Please design the cap that joins a drone motor's magnet ring to its shaft. Heights run from the arm's top face, on the axis.

- Shaft: 5.23 mm seat starting at 10.7, on top of a 6.5 mm flange. M5 thread from 14 up.
- Steel ring: 23.5 outside, 21.6 bore, top edge at 10. It is glued to your part.
- Fourteen magnets, 3.3 wide and 0.9 thick, are glued inside the ring with their tops at 10. They need even spacing.
- Still parts inside: a core 19.4 across up to 10.1, and coils from 11.2 to 18.2 across up to 11.1.
- The propeller's hub is clamped on your top face by a nut.

It turns at up to 21,500 rpm, either way, with 0.09 N m. Hot air from the coils must get out. 1,200 a year, used outdoors.

The gap between magnets and core is a fraction of a millimetre, so ring and shaft must share one axis. The spigot for the ring and the shaft bore are turned in one holding, from 7075, which keeps the rotor light.

The hub is 2.1 mm high with a 5.2 mm bore, a 0.03 mm press on the shaft. The nut clamps it against the shaft's flange. An annular recess underneath clears the coils by 0.3 mm.

Four round scallops, 11.4 mm across, open the top for air and leave spokes 3.6 mm wide and 1.4 mm thick. The torque puts 90 / (4 x 7.5) = 3 N on each.

Fourteen pockets, 3.4 mm wide, are milled in the spigot. The teeth left between them space the magnets. A 0.6 mm lip rests on the ring's edge.

The model, in CadQuery:

```python
"""Motor bell."""

import cadquery as cq

BURR = 0.2
STATOR_H = 5.6
Z_STATOR = 4.5
END_TURN = 1
MAGNETS = 14
MAGNET_W = 3.3
MAGNET_PLAY = 0.1
GLUE = 0.03
BELL_D, RING_BORE, RING_H, Z_RING = 23.5, 21.6, 7.4, 2.6
LIP_T, CROWN_H, CROWN_D, CROWN_FOOT_D = 0.6, 2.2, 20, 22.6
SPIGOT_H, SPIGOT_BORE, HUB_D, VAULT_D = 1.5, 19.9, 8.8, 18.8
SPOKES, SCALLOP_D, SCALLOP_AT = 4, 11.4, 10.6
Z_LIP = Z_RING + RING_H
Z_RIM = Z_LIP + LIP_T
Z_HUB, Z_VAULT, Z_CROWN = Z_RIM + 0.1, Z_STATOR + STATOR_H + END_TURN + 0.3, Z_RIM + CROWN_H
SEAT_D = 5.2


def magnet_pockets(z):
    """Fourteen of these leave teeth on the bell's spigot, which space the magnets and centre the ring"""
    return (
        cq.Workplane("XY", origin=(0, 0, z))
        .polarArray((SPIGOT_BORE + RING_BORE) / 4, 0, 360, MAGNETS)
        .rect(5.2, MAGNET_W + MAGNET_PLAY)
        .extrude(SPIGOT_H)
        .edges("|Z")
        .fillet(1.6)
    )


spigot, z_spigot = RING_BORE / 2 - GLUE, Z_LIP - SPIGOT_H
bell = (
    cq.Workplane("XZ")
    .polyline([
        (SEAT_D / 2, Z_HUB + BURR),
        (SEAT_D / 2 + BURR, Z_HUB),
        (SPIGOT_BORE / 2, Z_HUB),
        (SPIGOT_BORE / 2, z_spigot),
        (spigot - BURR, z_spigot),
        (spigot, z_spigot + BURR),
        (spigot, Z_LIP),
        (BELL_D / 2, Z_LIP),
        (BELL_D / 2, Z_RIM),
        (CROWN_FOOT_D / 2, Z_RIM),
        (CROWN_D / 2, Z_CROWN),
        (SEAT_D / 2, Z_CROWN),
    ])
    .close()
    .revolve(360, (0, 0, 0), (0, 1, 0))
)

# room for the coils' end turns
vault = (
    cq.Workplane("XY", origin=(0, 0, Z_HUB))
    .circle(VAULT_D / 2)
    .circle(HUB_D / 2)
    .extrude(Z_VAULT - Z_HUB)
)
scallops = (
    cq.Workplane("XY", origin=(0, 0, Z_RIM))
    .polarArray(SCALLOP_AT, 0, 360, SPOKES)
    .circle(SCALLOP_D / 2)
    .extrude(CROWN_H)
)
bell = bell.cut(vault).cut(scallops).cut(magnet_pockets(z_spigot))

result = bell
```
